Design the short rail that ties a trailer's rear post to the upright ahead of it, one on each side, twenty a year. It starts at the front face of the 50 mm square post and lies on top of the upright, also 50 mm square, whose front face is 365 mm ahead of the post's. Two M6 screws cross it sideways, 120 and 190 mm ahead of the post and 25 mm above the upright's top. They clamp a pump shelf to its inner side and an upright plate to its outer side, and run in steel sleeves of 10 mm outside diameter. The shelf and pump weigh about 4 kg, doubled in jolts, and the left plate carries a stop button that gets slapped with 150 N, 82 mm above the screws. Expect rain and paint.

The neighbours are 50 mm square, so the same section gives flush faces for shelf and plate and plain butt welds. I saw it square to 365 mm, which ends it level with the upright's front face.

The slap twists the rail with 150 N × 82 mm = 12 N m. In a 1.5 mm wall that is under 2 MPa, and the pump adds little, so S235 box section with this thin wall is ample. Tightened screws would dent it, which is why they run in sleeves; the two holes are 10.25 mm to let the 10 mm sleeves in for welding.

The holes go through both walls at mid-height, so the same rail fits left and right. It is powder-coated after welding, and the open front end takes a plug.

The model, in build123d:

```python
"""Top rail, drawn on end: z runs forward from the post's front face, y up from the rail's mid-height, x sideways.

AXLE_Y (the upright's middle) and SHELF_Y (midway between the screws) are measured from the post's rear face.
"""

from typing import NamedTuple
from build123d import *

UP = (0, 0, 1)
RIGHT = (1, 0, 0)
SIDES = (-1, 1)  # rear, front screw
AXLE_Y = 390
TUBE = 50
TUBE_R = 4
SIDE_FRAME_WALL = 1.5
SLEEVE_D = {6: 10, 8: 14, 12: 20}
SLEEVE_HOLE = {bolt: d + 0.25 for bolt, d in SLEEVE_D.items()}
SHELF_Y = 205
SHELF_SCREWS = 70


class Section(NamedTuple):
    """A length of steel box section along z. holes: (z, face, diameter, through both walls); bevels: of its two ends."""

    length: float
    wall: float
    holes: list
    width: float = TUBE
    bevels: tuple = (0, 0)


TOP_RAIL = Section(AXLE_Y + TUBE / 2 - TUBE, SIDE_FRAME_WALL, [(SHELF_Y - TUBE + s * SHELF_SCREWS / 2, RIGHT, SLEEVE_HOLE[6], True) for s in SIDES])


def rod(start, direction, d, length, mode=Mode.ADD):
    """Adds a round bar, or cuts a bore, in the part that is being built."""
    add(Solid.make_cylinder(d / 2, length, Plane(start, z_dir=direction)), mode=mode)


def bore(start, direction, d, length):
    rod(start, direction, d, length, Mode.SUBTRACT)


section = TOP_RAIL

with BuildPart() as tube:
    with BuildSketch(Plane.XY.offset(-TUBE)):
        RectangleRounded(section.width, TUBE, TUBE_R)
        RectangleRounded(section.width - 2 * section.wall, TUBE - 2 * section.wall, TUBE_R - section.wall, mode=Mode.SUBTRACT)
    extrude(amount=section.length + 2 * TUBE)
    for z, bevel, keep in zip((0, section.length), section.bevels, (Keep.TOP, Keep.BOTTOM)):
        split(bisect_by=Plane((0, 0, z), RIGHT, Vector(UP).rotate(Axis.X, bevel)), keep=keep)
    for z, face, d, through in section.holes:
        bore(Vector(face) * TUBE + (0, 0, z), -Vector(face), d, 2 * TUBE if through else TUBE)

result = tube.part
```
